A robot joint's electronics need a lid that is also its mounting face. Heights are from the joint's output face, angles from x.
- Customer's bracket: four M3 screws on a 45 circle, from 45°, entering 4.
- Housing: Ø54 outside, ledge at 33.5, walls Ø51.92 up to 41. On them, M2.5 threads at radius 23.25, 0° and 180°, and Ø2.5 dowels standing 2.5 high at radius 22.2, 59° and 121°.
- Board: 41 to 42.2. A 13.2 wide tongue reaches y −21.8; under it hangs a 12 wide socket, down to 37.3, whose plug comes in along y.
- Six hot chips, tops at 43.1, in a row 23.3 long at y 3.2. A soft pad 1.5 thick goes on them, squeezed by 0.4.
- Leads loop out to y 23.3.
- Loads: 3 N m, 550 N sideways, and 24 N m of tilt at the ledge.
- Rear face no higher than 55.
- Yearly need: 6,000.

Since the arm hangs from this lid, I make it from solid 6061-T6: turned from bar, pocketed from inside and anodised. The rear face comes at 48.

It stands on a skirt 1 thick, which fits over the housing's walls with 0.08 of play. Inside, it stays 0.15 above those walls, so only the skirt seats. The tilt pulls about 500 N in each M2.5 screw, and reamed holes on the dowels take shear and torque.

The roof is 1.7 thick, too thin for M3 threads 4.5 deep, so lobes of radius 3 run down the pocket's wall round each screw hole. A rib, 24.5 × 4.5, comes down to 44.2 and squeezes the pad to 1.1, which gives the chips' heat a short way out.

A recess 25 wide, cut in to 19.7 from the axis, makes room for the plug. Behind it stands a 1.4 wall, with a 14 wide notch for the board's tongue.

The part in CadQuery (millimetres):

```python
"""Rear cover."""

from math import radians, tan
import cadquery as cq

BODY_D = 54
COVER_Z = 33.5
REAR_Z = 48
SEAM = 0.15  # chamfer on each side of a seam
EDGE = 0.4  # chamfer on the outer edges
LEAD = 0.3  # lead-in of seats and spigots
PIN_PRESS = 0.02
PITCH = {2: 0.4, 2.5: 0.45, 3: 0.5, 4: 0.7}
CLEARANCE = {2: 2.2, 2.5: 2.7}
DRILL_POINT = 140
REAM_RUN_OUT = 0.6
KEY_D = 2.5
KEY_PILOT = 2.3
COVER_KEY_LENGTH, COVER_KEY_R, COVER_KEY_DEPTH = 6, 22.2, 3.5  # two take the cover's shear and torque
COVER_KEY_SPREAD = 31  # degrees to each side of +y
KEY_LUG_W = 3 * KEY_D  # in cover and housing, each has 1.5 diameters from its centre to any edge
SPIGOT_D = 52
REAR_PCD, REAR_THREAD, REAR_DEPTH = 45, 3, 4.5
COVER_SCREW_PCD, COVER_SCREW = 46.5, 2.5
COVER_SINK, COVER_SINK_DEPTH = 5, 0.35
RECESS_W, RECESS_Y, RECESS_R, RECESS_NOSE_R = 25, -19.7, 2.5, 0.6
BOARD_Z = 41  # the board's underside, and the top of the housing's walls and lugs
WINDOW_TOP = BOARD_Z + 0.15  # the cover clears walls and lugs, and stands on its skirt alone
TONGUE_NOTCH = (14, 1.6)
RECESS_WALL = 1.4
POCKET_D, POCKET_CORNER, CEILING_Z = 48, 2.2, 46.3
LOBE_R = 3  # round each screw hole of the cover
BOARD_T = 1.2
BOARD_TOP = BOARD_Z + BOARD_T
FET_H = 0.9
FET_Y = 3.2
PAD, PAD_CORNER, PAD_T, PAD_SQUEEZE = (24.5, 4.5), 1, 1.5, 0.4
RIB_Z = BOARD_TOP + FET_H + PAD_T - PAD_SQUEEZE


def point_length(d):
    return d / 2 / tan(radians(DRILL_POINT / 2))


def drill_depth(thread, depth):
    return depth + 1.5 * PITCH[thread] + 0.05


def blind_hole(d, depth, pilot, pilot_depth):
    """A hole down from the origin; under it its pilot drill runs on, and ends in the point."""
    return (
        cq.Workplane("XZ")
        .polyline([
            (0, 0),
            (d / 2, 0),
            (d / 2, -depth),
            (pilot / 2, -depth),
            (pilot / 2, -pilot_depth),
            (0, -pilot_depth - point_length(pilot)),
        ])
        .close()
        .revolve(360, (0, 0, 0), (0, 1, 0))
    )


def tapped_hole(thread, depth):
    return blind_hole(thread, depth, thread - PITCH[thread], drill_depth(thread, depth))


def reamed_hole(d, depth, pilot):
    return blind_hole(d, depth, pilot, depth + REAM_RUN_OUT)


# radius, start angle, angle and count
REAR_HOLES = (REAR_PCD / 2, 45, 360, 4)
COVER_HOLES = (COVER_SCREW_PCD / 2, 0, 360, 2)
COVER_KEY_HOLES = (COVER_KEY_R, 90 - COVER_KEY_SPREAD, 2 * COVER_KEY_SPREAD, 2)


def at_height(z):
    return cq.Workplane("XY", origin=(0, 0, z))


def at_holes(tool, holes, z):
    solid = tool.val()
    return at_height(z).polarArray(*holes).eachpoint(lambda loc: solid.moved(loc), True)


COVER_SECTION = [
    (0, REAR_Z),
    (BODY_D / 2, REAR_Z),
    (BODY_D / 2, COVER_Z + SEAM),
    (BODY_D / 2 - SEAM, COVER_Z),
    (SPIGOT_D / 2 + LEAD, COVER_Z),
    (SPIGOT_D / 2, COVER_Z + LEAD),
    (SPIGOT_D / 2, WINDOW_TOP),
    (0, WINDOW_TOP),
]
COVER_KEY_HOLE = COVER_KEY_LENGTH - COVER_KEY_DEPTH + 0.3

# the recess in front of the socket
recess = (
    cq.Workplane("XY", origin=(0, RECESS_Y - RECESS_W / 2, COVER_Z))
    .rect(RECESS_W, RECESS_W)
    .extrude(REAR_Z - COVER_Z)
    .edges("|Z")
    .fillet(RECESS_R)
)

# room for the board
pocket_h = CEILING_Z - WINDOW_TOP
board_room = (
    at_height(WINDOW_TOP)
    .circle(POCKET_D / 2)
    .extrude(pocket_h)
    .polarArray(*REAR_HOLES)
    .circle(LOBE_R)
    .cutBlind(pocket_h)
    .polarArray(*COVER_HOLES)
    .circle(LOBE_R)
    .cutBlind(pocket_h)
    .polarArray(*COVER_KEY_HOLES)
    .circle(KEY_LUG_W / 2)
    .cutBlind(pocket_h)
    .pushPoints([(0, RECESS_Y + RECESS_WALL - BODY_D / 2)])
    .rect(BODY_D, BODY_D)
    .cutBlind(pocket_h)
    .edges("|Z")
    .fillet(POCKET_CORNER)
)

# rib that cools the MOSFETs
rib = (
    cq.Workplane("XY", origin=(0, FET_Y, RIB_Z))
    .rect(*PAD)
    .extrude(CEILING_Z - RIB_Z)
    .edges("|Z")
    .fillet(PAD_CORNER)
)

notch = (
    cq.Workplane("XY", origin=(0, RECESS_Y, WINDOW_TOP))
    .rect(TONGUE_NOTCH[0], 4 * RECESS_WALL)
    .extrude(TONGUE_NOTCH[1])
)

rear_hole = tapped_hole(REAR_THREAD, REAR_DEPTH)
key_hole = reamed_hole(KEY_D + PIN_PRESS, COVER_KEY_HOLE, KEY_PILOT).rotate((0, 0, 0), (1, 0, 0), 180)

cover = (
    at_height(COVER_Z)
    .circle(BODY_D / 2)
    .extrude(REAR_Z - COVER_Z)
    .cut(recess)
    .edges("|Z")
    .edges("<Y")
    .fillet(RECESS_NOSE_R)
    .faces(">Z")
    .edges()
    .chamfer(EDGE)
    .intersect(cq.Workplane("XZ").polyline(COVER_SECTION).close().revolve(360, (0, 0, 0), (0, 1, 0)))
    .cut(board_room)
    .union(rib)
    .cut(notch)
    .cut(at_holes(rear_hole, REAR_HOLES, REAR_Z))
    .cut(at_holes(key_hole, COVER_KEY_HOLES, WINDOW_TOP))
)

# countersunk screws, their heads below the rear face
cover = (
    cover.copyWorkplane(at_height(REAR_Z))
    .polarArray(*COVER_HOLES)
    .circle(COVER_SINK / 2)
    .cutBlind(-COVER_SINK_DEPTH)
    .copyWorkplane(at_height(REAR_Z - COVER_SINK_DEPTH))
    .polarArray(*COVER_HOLES)
    .cskHole(CLEARANCE[COVER_SCREW], COVER_SINK, 90)
)

result = cover
```
